Four a year, two for each of two worm gearboxes in a digging arm that works in abrasive dust. The piece covers a gearbox's side, keeps grit from the output's seal, and gives an angle encoder or a cover a true seat.

Measure from the output axis on the gearbox's face, z toward the worm.

- The face spans x ±28 and z -23 to 36. It has a centring recess 40 mm across and 1 deep, and M3 threads at (±23.5, 5) and (±13, -19.5). The gearbox's foot, at z -23, is bolted to a flat plate that runs on under this piece.
- The output stands 4 mm out of the face, and on one side of each gearbox it carries a 23 mm nut that turns with it. Beyond it a 15 mm sleeve runs outward, except on the nut's side of one gearbox, where the 12 mm shaft runs bare.
- The encoder is 9 mm deep and 37 across. It and the cover are held by M3 screws on a 29 mm circle, at quarter turns.
- A collar on the sleeve begins 17 mm from the face and must clear the encoder.

It carries only an encoder or a light cover.

The collar leaves 17 - 9 = 8 mm for the plate; I make it 7, so 1 mm stays free. Within that, a recess 24 mm across reaches 5 mm out from the gearbox's face. It clears the nut by 1 mm at its end and 0.5 mm all round, and leaves a 2 mm floor. The floor's 15.6 mm hole stands 0.3 mm off the sleeve, a narrow gap for grit. Round the one bare shaft it would leave (15.6 - 12) / 2 = 1.8 mm, which would let grit in to the nut and the seal. That plate has a 12.6 mm hole, for the same 0.3 mm; the program builds it as `bare_shaft_plate`, and the other three as `result`.

A 39.8 mm spigot, 0.7 mm high, drops into the gearbox's recess and centres the plate within 0.1 mm. The recess is only 1 mm deep, so a 1 mm spigot could bottom before the plate meets the face; this one stays 0.3 mm clear. Spigot and nut recess are milled in one set-up, so they share an axis.

The outline follows the gearbox's face on all sides but the lower, and four 3.4 mm holes meet its threads. Were the lower edge level with the gearbox's foot, the spigot's play alone could let it stand 0.1 mm proud and hold the foot off its seat. That edge stops at z -22.5, which still leaves 1.3 mm below the lower holes. Four M3 threads, 5 mm deep, take the encoder on two opposite ones, or the cover on all four. The load is small, so 6061 is enough and doesn't rust.

The part in build123d (millimetres):

```python
"""Side plate."""

import math
from collections import namedtuple
from build123d import *

CASE_X = 28
CASE_Z = (-23, 36)
FOOT_GAP = 0.5  # the lower edge stays so far above the gearbox's foot
CASE_W = 24
SIDE_T = 7
CLUTCH_NUT_D = 23
OUTPUT_FACE = 16
REGISTER_D = 40
SPIGOT = 0.7  # the gearbox's recess is 1 deep
SPIGOT_PLAY = 0.2
ENCODER_PCD = 29
Y = Vector(0, 1, 0)
CUT, STAND = Mode.SUBTRACT, (Align.CENTER, Align.CENTER, Align.MIN)
PITCH = {2: 0.4, 3: 0.5, 4: 0.7, 5: 0.8, 6: 1, 8: 1.25}
CLEAR = {2: 2.4, 3: 3.4, 4: 4.5, 5: 5.5, 6: 6.6}
LEAD_IN = 0.3
Holes = namedtuple("Holes", "at way d depth kind through sink", defaults=("drill", True, 0))


def polar(r, angle):
    return r * math.cos(math.radians(angle)), r * math.sin(math.radians(angle))


def ring(pcd, count, start=0):
    return [polar(pcd / 2, start + 360 * k / count) for k in range(count)]


def both(v):
    return -v, v


def grid(us, vs):
    return [(u, v) for u in us for v in vs]


def on_y(y, points):
    return [(u, y, v) for u, v in points]


def seat(at, axis, x=None):
    """The place at a point with its z along an axis."""
    return Location(Plane(origin=at, z_dir=axis, x_dir=x))


def block(x, y, z, mode=Mode.ADD):
    with Locations((min(x), min(y), min(z))):
        Box(abs(x[1] - x[0]), abs(y[1] - y[0]), abs(z[1] - z[0]), align=Align.MIN, mode=mode)


def rod(d, at, way, length, mode=Mode.ADD):
    with Locations(*[seat(p, way) for p in (at if isinstance(at, list) else [at])]):
        Cylinder(d / 2, length, align=STAND, mode=mode)


def cut(*patterns):
    """Makes each pattern of holes in the piece that is being built."""
    for h in patterns:
        rod(h.d, h.at, h.way, h.depth, CUT)
        if h.kind == "tap" and not h.through:
            rod(h.d - PITCH[h.d], h.at, h.way, h.depth + 3 * PITCH[h.d], CUT)
        if mouth := h.sink or (h.d + 2 * LEAD_IN) * (h.kind in ("ream", "bore")):
            with Locations(*[seat(p, h.way) for p in h.at]):
                Cone(mouth / 2, h.d / 2 - 0.1, (mouth - h.d) / 2 + 0.1, align=STAND, mode=CUT)


SIDE_SCREWS = grid(both(23.5), [5]) + grid(both(13), [-19.5])
SIDE_PLATE_HOLES = [Holes([(0, -SPIGOT, 0)], Y, CLUTCH_NUT_D + 1, OUTPUT_FACE + 1 + SPIGOT - CASE_W / 2, "flat", False),
                    Holes(on_y(0, SIDE_SCREWS), Y, CLEAR[3], SIDE_T)]
SIDE_PLATE_TAPS = Holes(on_y(SIDE_T, ring(ENCODER_PCD, 4)), -Y, 3, 5, "tap", False)


def make_side_plate(hole):
    """A plate with a hole of this diameter round its sleeve or shaft."""
    with BuildPart() as plate:
        block(both(CASE_X), (0, SIDE_T), (CASE_Z[0] + FOOT_GAP, CASE_Z[1]))
        rod(REGISTER_D - SPIGOT_PLAY, (0, 0, 0), -Y, SPIGOT)
        cut(Holes([(0, -SPIGOT, 0)], Y, hole, SIDE_T + SPIGOT), *SIDE_PLATE_HOLES, SIDE_PLATE_TAPS)
    return plate.part


bare_shaft_plate = make_side_plate(12.6)  # one of the four: no sleeve covers the 12 mm shaft there
result = make_side_plate(15.6)  # the other three, round a 15 mm sleeve
```
